Plasma must not reach the screws that hold a gas plate under an etch chamber lid. Design the ring that covers them. It comes off by hand at each clean, and we build 200 lids a year.

Datum is the plate's lower face, heights upward. The plate is 9 mm thick, its rim threaded M240 × 1.5 and cut 0.25 mm under size for a hard coat, with 1 mm chamfers. Its screw heads sit in 8 mm bores on a 224 mm circle, open downward; the trapped air there must get out. Gas holes reach a diameter of 193 mm and must stay free.

The lid's underside is at height 7, with a recess of 247 mm diameter up to height 9. The ring enters a chamber bore of 248 mm and may reach 5 mm below the datum. Off the chamber, the 8.4 kg lid stands on this ring, and the gas holes must not touch the bench.

The ring has to hide the screws yet let their bores breathe. Its lip reaches in to 208 mm, past the bores' inner edge at 216 mm. It touches the plate only outside 233 mm; inside that a 0.3 mm gap vents the bores and is too narrow for plasma.

The lip is 2 mm thick at its seat, so on the bench the gas holes hang 2 mm clear. The outside is 246 mm, 1 mm clear of the chamber bore all round, with a 2.5 mm bevel to lead it in. The wall rises 8.5 mm above the datum, into the lid's recess, and stops 0.5 mm short of its floor, so the ring tightens on the plate and not on the lid.

It is turned and threaded from 6061-T6 tube, which wastes less than a disc. A relief at the thread's end gives the tool room to run out. Hard anodising covers it all, so the thread is cut 0.25 mm over size.

The model, in build123d:

```python
"""Shield ring. z = 0 is its underside, 2 mm below the datum, the plate's lower face; z points up."""

from build123d import *

PLATE_D = 240
RING_D, RING_BORE, RING_H, RING_T, RING_LEAD, RING_EDGE = 246, 208, 10.5, 2, 2.5, 1  # enters a chamber bore of 248
RING_SEAT_D, RING_GAP, RELIEF_D, RELIEF_W = 233, 0.3, 240.6, 2.3  # the gap vents the screws, and is too narrow for plasma
OVER = Rot(180, 0, 0)
UP = (Align.CENTER, Align.CENTER, Align.MIN)

with BuildPart() as ring:
    Cylinder(RING_D / 2, RING_H, align=UP)
    chamfer(ring.edges().sort_by(Axis.Z)[0], RING_LEAD)
    with Locations(OVER):
        CounterSinkHole(RING_BORE / 2, RING_BORE / 2 + RING_EDGE, counter_sink_angle=90)
    for diameter, floor, height in ((PLATE_D, RING_T, RING_H), (RELIEF_D, RING_T, RELIEF_W), (RING_SEAT_D, RING_T - RING_GAP, RING_GAP)):
        with Locations((0, 0, floor)):
            Cylinder(diameter / 2, height, align=UP, mode=Mode.SUBTRACT)

result = ring.part
```
